A reducer needs 9,000 of these shafts a year to swing two discs in opposite 2 mm orbits, at 600 rpm in oil. Measured along the axis from the plane between the discs, each disc takes 19.5 mm on its side and sits on a 39 x 54 roller set, whose rollers run on the shaft; next come a 1.5 mm washer and a taper bearing with 25 mm bore and an 18 mm wide cone, at both ends. Beyond one bearing, at 54.5 to 66.5, a gear brings up to 83 N m through a ten-tooth spline (module 2, 20 degrees, shifted by 1, bore 20) between two 23 x 1.2 circlips; one groove of its hub, square to the throws, reaches only 10.7 mm from the axis and sets its position, the room ends at 81, and each disc can load its seat with 34 kN at peak.

Rollers run on the eccentrics under 34 kN, so these must be hard over a tough core: 16MnCr5, forged, turned, carburised and ground. The two eccentrics are 39 mm across, set 2 mm to opposite sides, with a 34 mm waist between them. The 25.02 mm journals press into the bearing cones, and undercuts beside the eccentrics let the grinding wheel run out.

The spline is hobbed, 23 mm over its tips. Its root is 19 mm, so the neck behind it is 18.6 and the hob runs out over it. At 83 N m the neck sees 16 × 83,000 / (π × 18.6³) = 66 MPa in torsion.

One spline tooth, square to the throw, is cut down to 10.5 mm from the axis. A shallow groove in the gear passes over this tooth and no other, so the gear goes on in one position. Centre holes at both ends serve turning and grinding. The shaft ends at 73 mm.

The part in CadQuery (millimetres):

```python
"""Crankshaft."""

import math
import cadquery as cq

EDGE = 0.5  # lead-in of bores, seats and spigots
MID_Z = 65  # the plane between the two discs, z = 0 of this shaft; this height, GEAR_Z and the 138 below count from the reducer's output face
ECCENTRICITY = 2
DISC_W = 19.5
TAPER_BORE = 25
TAPER_CONE_W = 18
WASHER_T = 1.5
ECCENTRIC_D = 39
GEAR_Z = 119.5
GEAR_W = 12
SPLINE_MODULE, SPLINE_TEETH, SPLINE_PRESSURE, SPLINE_SHIFT, SPLINE_D = 2, 10, 20, 1, 23
SPLINE_PLAY = 0.01  # a push fit: gears are matched to cranks after hardening
MASTER_FLAT = 10.5
CLIP_GROOVE = 22
CLIP_SLOT = 1.3
CRANK_TOP = 138 - MID_Z
JOURNAL_D, JOURNAL_END = TAPER_BORE + 0.02, DISC_W + WASHER_T + TAPER_CONE_W + EDGE  # n6
WAIST_D, WAIST_W = 34, 2  # between the eccentrics
UNDERCUT_D, UNDERCUT_W = 24.4, 1.1
NECK_D, NECK_CORNER, SPLINE_Z = 18.6, 1.5, GEAR_Z - MID_Z - 3  # the hob runs out over the neck
CLIP_GROOVES = (GEAR_Z - MID_Z - CLIP_SLOT, GEAR_Z - MID_Z + GEAR_W)
CENTRE_MOUTH, CENTRE_PILOT, CENTRE_DEEP = 7, 3.15, 7  # DIN 332 form A


def polar(r, angle):
    return r * math.cos(math.radians(angle)), r * math.sin(math.radians(angle))


def drilled(d, depth):
    """A blind hole down from z = 0, with the drill's point."""
    return (
        cq.Workplane("XZ")
        .polyline([(0, 0), (0, -depth - d / 2 / math.tan(math.radians(59))), (d / 2, -depth), (d / 2, 0)])
        .close()
        .revolve(360, (0, 0, 0), (0, 1, 0))
    )


def root_diameter(module, teeth, shift):
    return module * (teeth - 2.5 + 2 * shift)


def involute(module, teeth, pressure_angle, shift, backlash, low, high):
    """A flank between two radii, as (radius, half the angle that the tooth takes there)."""
    pressure = math.radians(pressure_angle)
    thickness = module * (math.pi / 2 + 2 * shift * math.tan(pressure)) - backlash
    flank = []
    for r in (low + (high - low) * (k / 6) ** 1.5 for k in range(7)):
        here = math.acos(module * teeth / 2 * math.cos(pressure) / r)
        flank.append((r, math.degrees(thickness / (module * teeth) + math.tan(pressure) - pressure - math.tan(here) + here)))
    return flank


def toothed_outline(teeth, *curves):
    """Teeth whose flanks follow the curves from root to tip, with a gap on +X."""
    (root, foot), (tip, crest), pitch = curves[0][0], curves[-1][-1], 360 / teeth
    outline = cq.Workplane("XY").moveTo(*polar(root, pitch / 2 - foot))
    for middle in ((k + 0.5) * pitch for k in range(teeth)):
        for curve in curves:
            outline = outline.spline([polar(r, middle - half) for r, half in curve[1:]], includeCurrent=True)
        outline = outline.threePointArc(polar(tip, middle), polar(tip, middle + crest))
        for curve in reversed(curves):
            outline = outline.spline([polar(r, middle + half) for r, half in curve[-2::-1]], includeCurrent=True)
        outline = outline.threePointArc(polar(root, middle + pitch / 2), polar(root, middle + pitch - foot))
    return outline.close()


def splined(length, play, minor, major, flat):
    """The spline, with its master tooth on +Y."""
    flank = involute(SPLINE_MODULE, SPLINE_TEETH, SPLINE_PRESSURE, SPLINE_SHIFT, play, minor / 2, major / 2)
    above_flat = cq.Workplane("XY", origin=(0, flat, 0)).box(major, major, length, centered=(True, False, False))
    return toothed_outline(SPLINE_TEETH, flank).extrude(length).cut(above_flat)


journal, neck, tip, undercut = JOURNAL_D / 2, NECK_D / 2, SPLINE_D / 2, UNDERCUT_D / 2
crank = (
    cq.Workplane("XZ")
    .polyline([
        (0, -JOURNAL_END), (journal - EDGE, -JOURNAL_END), (journal, EDGE - JOURNAL_END), (journal, -DISC_W - UNDERCUT_W),
        (undercut, -DISC_W - UNDERCUT_W), (undercut, DISC_W + UNDERCUT_W),
        (journal, DISC_W + UNDERCUT_W), (journal, JOURNAL_END - EDGE), (journal - EDGE, JOURNAL_END),
    ])
    .lineTo(neck + NECK_CORNER, JOURNAL_END)
    .tangentArcPoint((neck, JOURNAL_END + NECK_CORNER), relative=False)
    .lineTo(neck, SPLINE_Z)
    .lineTo(0, SPLINE_Z)
    .close()
    .revolve(360, (0, 0, 0), (0, 1, 0))
)
for side, end in ((-1, "<Z"), (1, ">Z")):  # the lower eccentric points to +X
    eccentric = (
        cq.Workplane("XY", origin=(-side * ECCENTRICITY, 0, 0))
        .circle(ECCENTRIC_D / 2)
        .extrude(side * DISC_W)
        .faces(end)
        .edges()
        .chamfer(EDGE)
    )
    crank = crank.union(eccentric)

waist = (
    cq.Workplane("XZ")
    .pushPoints([(WAIST_D, 0)])
    .slot2D(WAIST_D, WAIST_W)
    .revolve(360, (0, 0, 0), (0, 1, 0))
)
crank = crank.cut(waist)

spline = splined(
    CRANK_TOP - SPLINE_Z, SPLINE_PLAY, root_diameter(SPLINE_MODULE, SPLINE_TEETH, SPLINE_SHIFT), SPLINE_D, MASTER_FLAT
)
crank = crank.union(spline.translate((0, 0, SPLINE_Z)))

# circlip grooves, the spline's lead-in and the centre holes
grooves = (
    cq.Workplane("XZ")
    .pushPoints([(CLIP_GROOVE / 2, z) for z in CLIP_GROOVES])
    .rect(SPLINE_D - CLIP_GROOVE, CLIP_SLOT, centered=False)
    .revolve(360, (0, 0, 0), (0, 1, 0))
)
lead_in = (
    cq.Workplane("XZ")
    .polyline([(tip - EDGE, CRANK_TOP), (tip + EDGE, CRANK_TOP - 2 * EDGE), (tip + EDGE, CRANK_TOP)])
    .close()
    .revolve(360, (0, 0, 0), (0, 1, 0))
)
mouth = (
    cq.Workplane("XZ")
    .polyline([(0, 0), (0, -CENTRE_MOUTH / 2 / math.tan(math.radians(30))), (CENTRE_MOUTH / 2, 0)])
    .close()
    .revolve(360, (0, 0, 0), (0, 1, 0))
)
centre = drilled(CENTRE_PILOT, CENTRE_DEEP).union(mouth)

result = (
    crank.cut(grooves)
    .cut(lead_in)
    .cut(centre.translate((0, 0, CRANK_TOP)))
    .cut(centre.rotate((0, 0, 0), (1, 0, 0), 180).translate((0, 0, -JOURNAL_END)))
)
```
